Inductive angle sensors sit in a cavity directly above a motor's bearing. Stray field from the motor's magnets comes up through the bearing's opening and would disturb them. Design the part that keeps it away.

- It lies on the cavity's iron floor, which is 92 mm across with an 81 mm opening.
- An aluminium ring, 80.6 to 91.8 mm across, stands on it and is clamped down with the sensors.
- Six M2.5 screws pass through into the floor, 43 mm from the axis at 30°, 90° and so on. A 2 mm locating pin passes at the same radius, at 190°; it locates other parts.
- A turning boss, 63 mm across, comes up through the middle at up to 240 rpm. Screw heads turning with it reach 33.8 mm radius and end 1 mm below the floor's level.
- Indoors, some oil film.

To lead stray flux aside, the part has to be magnetically soft and reach from the iron floor as far inward as it can. Low-carbon sheet, DC01, 1 mm thick, does this; it is laser cut flat and zinc plated against rust.

The outside is 91.5 mm, loose in the 92 mm cavity, because the shield centres nothing. The bore is 66 mm: the sheet covers most of the gap between the 81 mm opening and the turning boss, and leaves 1.5 mm round the boss. Its inner edge passes above the turning screw heads with 1 mm to spare.

Six holes of 2.9 mm let the M2.5 screws through, and the clamped ring above holds the sheet flat. The hole for the 2 mm pin is 2.4 mm, so the pin passes without being pulled out of place.

CAD program (CadQuery, mm):

```python
"""Flux shield."""

from math import cos, radians, sin
import cadquery as cq

CLEARANCE = {2.5: 2.9, 3: 3.4, 4: 4.5}  # ISO 273 medium
DOWEL_ROOM = 0.2  # room all round the locating pin, which only passes through
RESOLVER_PCD = 86
RESOLVER_SCREWS = 6
RESOLVER_SCREW_ANGLE = 30
RESOLVER_DOWEL_D = 2
RESOLVER_DOWEL_ANGLE = 190
SHIELD_D, SHIELD_BORE, SHIELD_T = 91.5, 66, 1


def polar(r, angle):
    return (r * cos(radians(angle)), r * sin(radians(angle)))


RESOLVER_DOWEL = polar(RESOLVER_PCD / 2, RESOLVER_DOWEL_ANGLE)

result = (
    cq.Workplane("XY")
    .circle(SHIELD_D / 2)
    .circle(SHIELD_BORE / 2)
    .polarArray(RESOLVER_PCD / 2, RESOLVER_SCREW_ANGLE, 360, RESOLVER_SCREWS)
    .circle(CLEARANCE[2.5] / 2)
    .pushPoints([RESOLVER_DOWEL])
    .circle(RESOLVER_DOWEL_D / 2 + DOWEL_ROOM)
    .extrude(SHIELD_T)
)
```
